A worm wheel swings a prosthetic thumb through this shaft, which must let the wheel slip at 1.5 N m. With z along the shaft from a point 1.5 mm below the middle of the thumb's hub, two bushes of 6 mm bore stand at -19.5 to -13 and 16 to 22.5. The hub lies between them on a 6 mm bore and is driven by a 2 mm cross pin at z = 8.6. The bronze wheel has an 8 mm bore and a pitch diameter of 19.2 mm, and lies at -33 to -27. Above it come a 1 mm washer that may not turn on the shaft, a disc spring set to 0.9 mm and an M8 × 1 nut 4 mm high, all in a room 17 mm across. Shaft and wheel go in together from below. Production is 20 a year.

Going in from below means that the shaft may only get thinner upward. It is turned from stainless 303 against a centre, and the long journal is then ground.

At the bottom, a 15.5 mm head, 1.5 mm thick, is the fixed friction face under the wheel. The wheel turns on a 7.96 mm seat, which carries the M8 thread further up. A flat 3.3 mm from the axis keys the washer, so slipping cannot loosen the nut. With two faces at about 6 mm mean radius and friction of 0.15, 1.5 N m takes about 820 N of spring force.

At z = -20.5 the shaft steps down to 5.96 mm, free in the bushes by 0.04 mm, and runs to the top bush's end at 22.5. The teeth push with 1.5 / 0.0096 = 156 N, 10.5 mm below the lower bush, which bends the journal at 156 × 10.5 / 20.8 = 79 MPa. The 2 mm cross hole at 8.6 passes the torque to the hub.

The model, in build123d:

```python
"""Thumb shaft. The wheel is pressed between its head and a keyed washer with 820 N, and slips at 1.5 N m: 25 N at the thumb's pad."""

from collections import namedtuple
from build123d import *

PLAY = 0.3  # the washer's flat starts so far below the wheel's upper face
LEAD_IN = 0.3
ARMS = (-14, 17)
THUMB_SHAFT_D, SHAFT_PLAY, CROSS_PIN_D, SWIVEL_PIN_Z = 6, 0.04, 2, 8.6
Bush = namedtuple("Bush", "bore d length flange")  # its length is without the 1 mm flange
THUMB_BUSH = Bush(THUMB_SHAFT_D, 8, 5.5, 10)
WHEEL_FACE = 6
WHEEL_BORE = 8
WORM_Z = -30
SHAFT_HEAD = (15.5, 1.5)
WHEEL_FLAT = 3.3
FRAME_Z = ARMS[0] - THUMB_BUSH.length, ARMS[1] + THUMB_BUSH.length
WHEEL_Z = WORM_Z - WHEEL_FACE / 2
SHAFT_FROM, SHAFT_SHOULDER = WHEEL_Z - SHAFT_HEAD[1], FRAME_Z[0] - 1


def rod(d, a, b):
    """A round bar from point a to point b."""
    a, b = Vector(a), Vector(b)
    return Solid.make_cylinder(d / 2, (b - a).length, Plane(a, z_dir=b - a))


def block(xs, ys, zs):
    """A box between pairs of x, y and z."""
    low, high = Vector(min(xs), min(ys), min(zs)), Vector(max(xs), max(ys), max(zs))
    return Solid.make_box(*(high - low), Plane(low))


def cut(*tools):
    add(tools, mode=Mode.SUBTRACT)


def turned(*profile):
    """Half a section in (radius, z), for a revolve about z."""
    with BuildSketch(Plane.XZ) as section:
        Polygon(*profile, align=None)
    return section.sketch


r, seat, head, c = (THUMB_SHAFT_D - SHAFT_PLAY) / 2, (WHEEL_BORE - SHAFT_PLAY) / 2, SHAFT_HEAD[0] / 2, LEAD_IN
with BuildPart() as shaft:
    revolve(turned((0, SHAFT_FROM), (head, SHAFT_FROM), (head, WHEEL_Z), (seat, WHEEL_Z), (seat, SHAFT_SHOULDER - c), (seat - c, SHAFT_SHOULDER), (r, SHAFT_SHOULDER),
                   (r, FRAME_Z[1] - c), (r - c, FRAME_Z[1]), (0, FRAME_Z[1])), Axis.Z)
    cut(block((WHEEL_FLAT, head), (-head, head), (WHEEL_Z + WHEEL_FACE - PLAY, SHAFT_SHOULDER)))
    cut(rod(CROSS_PIN_D, (0, -THUMB_SHAFT_D, SWIVEL_PIN_Z), (0, THUMB_SHAFT_D, SWIVEL_PIN_Z)))

result = shaft.part
```
